A small robot's upright column turns in two sealed ball bearings, 25 x 37 x 7 mm, in one aluminium housing. Something must keep their inner rings apart.

- The housing's seats hold the outer rings 60 mm apart, measured between the facing sides of the bearings. Between the seats its bore is 33 mm.
- The column is 24.99 mm in diameter there. It is pushed through from above during assembly.
- The inner rings measure 28.8 mm outside; the outer rings begin at 28.9.
- The piece turns with the column and must touch neither housing nor outer rings.
- It passes on at most the figure's weight, 22 N, and up to 200 N when a gear is pushed up against the lower ring.
- Spilt milk and washing water may reach it.
- 200 a year.

The length decides whether the bearings run freely. If it differs from the 60 mm between the outer rings, tightening the stack loads the balls sideways. So I face it to 60 ±0.02 mm, with both ends square.

For the rest it is a sleeve that has to live between the column and the outer rings. An outside of 28 mm bears on the inner rings and, when centred, lies 0.45 mm inside the outer ones. A bore of 25.6 mm leaves 0.3 mm round the column, so the column slides through without scraping. The sleeve can sit off centre by as much, and then 0.145 mm is left to the outer rings.

That leaves a wall of 1.2 mm and an end area of 101 mm². Even 200 N gives only 2 MPa.

Tube of this size can't be used as it comes: with 0.1 mm more in diameter and 0.1 mm less in wall, it could reach 0.2 mm further out and rub on the outer rings. So the lathe turns outside and bore from thicker tube, each to ±0.05 mm, which keeps at least 0.09 mm clear, and faces the ends. I choose 304, which doesn't rust if milk gets past the deck.

The part in FreeCAD (millimetres):

```python
"""Bearing spacer."""

import FreeCAD as App
import Part
from FreeCAD import Vector

DECK = 667
DECK_T = 2
LIFT_RANGE = (-10, 140)
HEAD_PLATE_Z = (DECK - DECK_T - 10, DECK - DECK_T)
CARRIAGE_Z = (HEAD_PLATE_Z[0] - LIFT_RANGE[1] - 74, HEAD_PLATE_Z[0] - LIFT_RANGE[1])
COLUMN_D = 28
BEARING_W = 7
SPACER_BORE, SPACER_L = 25.6, CARRIAGE_Z[1] - CARRIAGE_Z[0] - 2 * BEARING_W

spacer = Part.makeCylinder(COLUMN_D / 2, SPACER_L)
bore = Part.makeCylinder(SPACER_BORE / 2, SPACER_L)

result = spacer.cut(bore)
Part.show(result)
```
